Welding wire is live all the way back to its spool, so the brass fitting that anchors its conduit must not touch the robot's earthed steel spool arm; this piece holds the one on the other. The fitting, taken as datum, has an M10×1 thread 11 mm long, a 17 mm hexagon in front and a 16 mm lock nut, 5 mm thick, behind, and it stands 52 mm tall with about 50 N of side pull from the swinging conduit. The arm is 4 mm thick, with a 26 mm hole round the datum and holes for M4 screws with 12 mm washers at x = −32 and 10, each at y = −30 and 20 mm; 1,000 a year, in a dusty workshop.

A flat plate of phenolic laminate does the job, and milling it from sheet needs no tool of its own.

Thickness is limited from both sides. The fitting's thread is 11 mm long and its nut takes 5, so 6 mm is the most that leaves the nut full thread. It also has to stand the conduit's pull: 50 N × 52 mm = 2.6 N m, which the screws, 42 mm apart at the closest, take as about 62 N on a pair.

The fitting goes through a 10.5 mm hole. Its nut lies inside the arm's 26 mm hole, with 3.8 mm of air round its corners. In front, the nearest earthed washer is 22.4 mm from the fitting's centre; less 9.8 mm for the hexagon's corner and 6 mm for the washer, about 6.5 mm of laminate stays between them.

The plate measures 58 × 66 mm with 4 mm corners, which leaves 8 mm from each screw's centre to the edge.

CAD program (CadQuery, mm):

```python
"""Conduit plate."""

import cadquery as cq

CLEAR = {3: 3.4, 4: 4.5, 5: 5.5, 6: 6.6, 8: 9, 10: 11, 12: 13, 14: 15.5}


def grid(us, vs):
    return [(u, v) for u in us for v in vs]


CONDUIT_PLATE, CONDUIT_SIZE, CONDUIT_SCREWS = 6, (-40, 18, -38, 28, 4), grid((-32, 10), (-30, 20))  # it keeps the live wire's fitting off the arm

u0, u1, v0, v1, r = CONDUIT_SIZE

result = (
    cq.Workplane("XY")
    .box(u1 - u0, v1 - v0, CONDUIT_PLATE, centered=False)
    .translate((u0, v0, 0))
    .edges("|Z")
    .fillet(r)
    .faces(">Z")
    .workplane(origin=(0, 0, CONDUIT_PLATE))
    .pushPoints([(0, 0)])
    .hole(10.5)  # fitting
    .pushPoints(CONDUIT_SCREWS)
    .hole(CLEAR[4])  # screws
)
```
